At 22,000 rpm and up to 0.08 N·m, this part links a motor to a removable probe that is pushed up from below at any angle of turn and must engage without tools or aiming. Measure downward from the end of the motor's shaft. The shaft is 6 mm across, stands 11.5 mm clear of the motor and has a flat 2 mm from its axis over the last 10 mm. The probe's spindle ends in a 4.6 mm nose that comes up to 11 mm; a cross pin, 1.5 mm thick and 8 mm long, sits at 15 mm. The probe's mouth starts at 10 mm, is 11.2 mm wide and 16 mm deep. Above it the housing leaves a 14 mm hole. The two shafts may be slightly out of line, and vapour from the sample gets in. The yearly need is 3,000.

Speed asks for a small, round and balanced piece, so I turn it from 303 stainless, which cuts freely and resists the vapour. Both bores are made in one set-up to keep them in line.

The upper bore is 6.02 mm and 10 mm deep; the motor's shaft bottoms on the step below it, which fixes the height. An M3 set screw bears on the flat.

The lower 16 mm are necked to 10 mm, which leaves 0.6 mm all round in the probe's mouth. The nose floats in a 5 mm bore with 0.2 mm of room, so a small misalignment isn't forced into the bearings.

The end is cut to a 30 degree roof on either side of the axis, and the bore leaves two points of it. A pin that arrives askew slides up a ramp into the 2 mm slot, unless it lands exactly on the points. It bears at about 3.1 mm radius, so each side pushes with 0.08 / (2 × 0.0031) = 13 N.

The model, in FreeCAD:

```python
"""Coupling. The motor's shaft bottoms in it. Its two points turn the probe's cross pin into the slot; only the pin touches it.
Here z runs upward from the points; the end of the motor's shaft is at z = 22."""

import FreeCAD as App
import Part
from FreeCAD import Vector
from math import radians, tan

COUPLING_D, COUPLING_L, COUPLING_BORE, COUPLING_GRIP, NOSE_BORE = 12, 32, 6.02, 10, 5
NECK_D, NECK_L = 10, 16  # the coupling reaches into the probe's mouth
SET_SCREW, SET_SCREW_Z = 3, COUPLING_L - COUPLING_GRIP / 2
SLOT_W, SLOT_DEPTH, RAMP = 2, 9, 30


def lean(height, angle):
    return height * tan(radians(angle))


reach = lean(COUPLING_L, RAMP)
neck = Part.makeCylinder(NECK_D / 2, NECK_L)
body = Part.makeCylinder(COUPLING_D / 2, COUPLING_L - NECK_L, Vector(0, 0, NECK_L))
coupling = neck.fuse(body).removeSplitter()

profile = Part.makePolygon([
    Vector(-COUPLING_D, 0, 0),
    Vector(-COUPLING_D, reach, COUPLING_L),
    Vector(-COUPLING_D, -reach, COUPLING_L),
    Vector(-COUPLING_D, 0, 0),
])
points = Part.Face(profile).extrude(Vector(2 * COUPLING_D, 0, 0))
coupling = coupling.common(points)

nose_bore = Part.makeCylinder(NOSE_BORE / 2, COUPLING_L)
shaft_bore = Part.makeCylinder(COUPLING_BORE / 2, COUPLING_GRIP, Vector(0, 0, COUPLING_L - COUPLING_GRIP))
slot = Part.makeBox(SLOT_W, COUPLING_D, SLOT_DEPTH, Vector(-SLOT_W / 2, -COUPLING_D / 2, 0))
set_screw = Part.makeCylinder(SET_SCREW / 2, COUPLING_D, Vector(0, 0, SET_SCREW_Z), Vector(1, 0, 0))
for tool in (nose_bore, shaft_bore, slot, set_screw):
    coupling = coupling.cut(tool)

result = coupling.removeSplitter()
Part.show(result)
```
